Two rear arms of a folding drone turn between the deck above and this part below. It is pushed upward by springs, so that the arms are held without play.

Datum: midpoint between the two pivots, x aft, in mm.
- Steel posts of 7.96 mm pass through at (0, ±40); the part must slide on them.
- A 16 mm washer round each post presses up with 700 N.
- Each open arm points 57° off the tail and is 32 mm wide at its root. It rests here through a liner that reaches 41.5 mm out from the pivot.
- At full thrust the arm's tail presses down with 120 N, 29 mm inside the pivot, and its outer end is relieved.
- An 8 mm stop spacer stands on top at (-17.2, ±20.8). An M3 screw from above must find its thread here.
- A lead's socket, 16 mm along x and 10 mm along y, is taped to the underside with its middle at (18, 5).
- Make 1,000 a year, for outdoor use.

One plate spans both hinges, so the two arms share a level and the springs' forces balance across the craft. It is routed from 3 mm aluminium 7075-T6 in one set-up and anodised.

The pivot holes are 8.1 mm, which leaves 0.14 mm on the post, so the plate can follow the springs. The load sits at the pivots and under the arms' tails, and there the plate is left whole. The ears reach 42 mm out to back the liner, but thrust relieves them, so each has a window 24 mm long and 22 mm wide. Between the two aft windows a bridge 14 mm wide is left, which backs the lead's socket over 7 of its 10 mm.

Each stop spacer stands in an 8.1 mm seat, 0.6 mm deep, which takes the arm's push sideways. The hole under it is 4.25 mm, for an M3 press nut set from below, whose shank measures up to 4.22 mm. A common steel nut will not clinch reliably here: it needs a sheet under 80 HRB, and 7075-T6 has about 87. So the nut is of the hardened stainless kind, for sheet up to 90 HRB, and it is pressed in after anodising.

The part in OpenSCAD (millimetres):

```openscad
// Hinge plate. The pivots lie at x = 74 here, so the brief's datum is (74, 0); the underside is z = 0.

$fn = 96;
eps = 0.01;

PRESS_NUT_HOLE = 4.25;  // for a hardened stainless M3 nut, since the plate is too hard for a common one
PLATE_T = 3;
HINGE_FROM_X = 47;
HINGE_TO_X = 106;
DECK_HALF = 31;
SPACER_D = 8;
SPACER_SEAT = 1;
WINDOW_R = 3;
HINGE_WINDOWS = [[67, 0, 30, 12], [94, 15, 15, 16]];  // clear of the arms' tails, which bear on this plate
REAR_EAR_WINDOW = [13, 37, 22];
REAR_PIVOT = [74, 40];
REAR_SWEEP = 57;
REAR_EAR = 42;
ROOT_HALF = 16;
STOP_S = -25.5;
STOP = [STOP_S, -SPACER_D / 2];
TAIL_PLAY = 0.4;
STOP_SEAT = SPACER_SEAT - TAIL_PLAY;  // the spacer's other end stands TAIL_PLAY deep in a recess of the deck above
PIVOT_HOLE = 8.1;

// A point s along the right rear arm and t across it, from its pivot.
function xy(s, t = 0) = REAR_PIVOT
    + s * [cos(REAR_SWEEP), sin(REAR_SWEEP)]
    + t * [sin(REAR_SWEEP), -cos(REAR_SWEEP)];

// The point at height y on the ear's flank at t.
function root(t, y) = xy((y - xy(0, t)[1]) / sin(REAR_SWEEP), t);

function unit(v) = v / norm(v);

// The arc that rounds corner p, on the way from a to b.
function arc(a, p, b, r) =
    let (u = unit(a - p), v = unit(b - p),
         half_angle = acos(u * v) / 2,
         centre = p + unit(u + v) * r / sin(half_angle),
         start = p + u * r / tan(half_angle) - centre,
         from = atan2(start[1], start[0]),
         sweep = (180 - 2 * half_angle) * (cross(u, v) < 0 ? 1 : -1),
         n = ceil($fn * abs(sweep) / 360))
    [for (i = [0:n]) centre + r * [cos(from + sweep * i / n), sin(from + sweep * i / n)]];

// The corners of an outline that is symmetric about y = 0.
function mirrored(half) = concat(half,
    [for (i = [len(half) - 1:-1:0]) [half[i][0], -half[i][1], half[i][2]]]);

// Each child on the left and on the right.
module both() {
    children();
    mirror([0, 1, 0]) children();
}

// A polygon through (x, y, corner radius).
module outline(corners) {
    n = len(corners);
    function at(i) = [corners[i % n][0], corners[i % n][1]];
    polygon([for (i = [0:n - 1]) each arc(at(i + n - 1), at(i), at(i + 1), corners[i][2])]);
}

module window(length, width) {
    offset(r = WINDOW_R)
        square([length - 2 * WINDOW_R, width - 2 * WINDOW_R], center = true);
}

module windows() {
    both() {
        for (w = HINGE_WINDOWS)
            translate([w[0], w[1]]) window(w[2], w[3]);
        translate(xy((REAR_EAR_WINDOW[0] + REAR_EAR_WINDOW[1]) / 2))
            rotate(REAR_SWEEP)
                window(REAR_EAR_WINDOW[1] - REAR_EAR_WINDOW[0], REAR_EAR_WINDOW[2]);
    }
}

half = [
    [HINGE_FROM_X, DECK_HALF - 4, 5],
    concat(xy(REAR_EAR, -ROOT_HALF), 3),
    concat(xy(REAR_EAR, ROOT_HALF), 3),
    concat(root(ROOT_HALF, DECK_HALF), 5),
    [HINGE_TO_X, DECK_HALF - 4, 4]
];

difference() {
    linear_extrude(PLATE_T)
        difference() {
            outline(mirrored(half));
            windows();
            both() {
                translate(xy(STOP[0], STOP[1])) circle(d = PRESS_NUT_HOLE);
                translate(REAR_PIVOT) circle(d = PIVOT_HOLE);
            }
        }
    both()
        translate(concat(xy(STOP[0], STOP[1]), PLATE_T - STOP_SEAT))
            cylinder(d = SPACER_D + 0.1, h = STOP_SEAT + eps);
}
```
